- Hard end stop for a slide, for when its rubber buffer has given way.
- Datum: x from the middle between the slide's rails, y to the rear, z outward along the stroke.
- Mounting plate: 15 thick, front face at y 14, open from behind.
- Slide: 20 thick, y -45 to -25, with a notch 50 wide centred on x -25. The notch's floor must strike at z 462.
- An end plate stands at z 542; a screw support on it reaches back to y -48.
- Force: 12 kN from the stalled drive and 2 kN of weight, outward.
- Rare blows at 25 mm/s, indoors.
- Two per machine, so 80 a year.

Force and lever set the shape. The slide strikes about 48 mm in front of the mounting plate, so 14 kN tips the block with 680 N m. It needs length along the stroke: 70 mm, from z 462 to 532, which stays 10 mm short of the end plate.

Four M10 screws of class 10.9 come through the plate from behind, 20 mm apart across and 46 mm along. The tipping adds 5 to 6 kN to each of the nearer pair, far below the 38 kN or so that they are tightened to. Friction under the block holds about 23 kN, so it doesn't creep.

At 40 mm wide it passes the notch with 5 mm on each side. It ends at y -44, behind the screw support, yet meets 19 of the slide's 20 mm. The pressure there is only 18 MPa.

So a plain piece of S355 bar, sawn and tapped, is enough.

The model, in CadQuery:

```python
"""Stop block."""

import math
import cadquery as cq

PITCH = {3: 0.5, 4: 0.7, 5: 0.8, 6: 1, 8: 1.25, 10: 1.5, 12: 1.75}

GUIDE_25_TOP = 40
SEAT_DEPTH = 1
SPINE_Y0 = 14
SPINE_T = 15
SLED_T = 20
SLED_Y1 = SPINE_Y0 + SEAT_DEPTH - GUIDE_25_TOP
SLED_Y0 = SLED_Y1 - SLED_T
STOP_BLOCK_X, STOP_BLOCK_W, STOP_BLOCK_ZS = -25, 40, (462, 532)  # the outer stop stands on the spine, and meets the floor of a notch in the sled
STOP_BLOCK_H = STOP_BLOCK_ZS[1] - STOP_BLOCK_ZS[0]
BOLT_D, BOLT_LENGTH = 10, 40


def tap_drill(d):
    return round(d - PITCH[d] + 0.01, 1)


# Tapped holes: blind with room for the tap's lead
lead = math.ceil(2 * PITCH[BOLT_D])
depth = BOLT_LENGTH - SPINE_T + lead

# the face on the spine, looking into the block
seat = cq.Workplane("XZ", origin=(STOP_BLOCK_X, SPINE_Y0, sum(STOP_BLOCK_ZS) / 2))
holes = seat.rarray(20, STOP_BLOCK_H - 2 * 12, 2, 2)

stop = (
    seat.rect(STOP_BLOCK_W, STOP_BLOCK_H)
    .extrude(SPINE_Y0 - (SLED_Y0 + 1))
    .cut(holes.circle(BOLT_D / 2).extrude(depth))
    .cut(holes.circle(tap_drill(BOLT_D) / 2).extrude(depth + lead))
)

result = stop
```
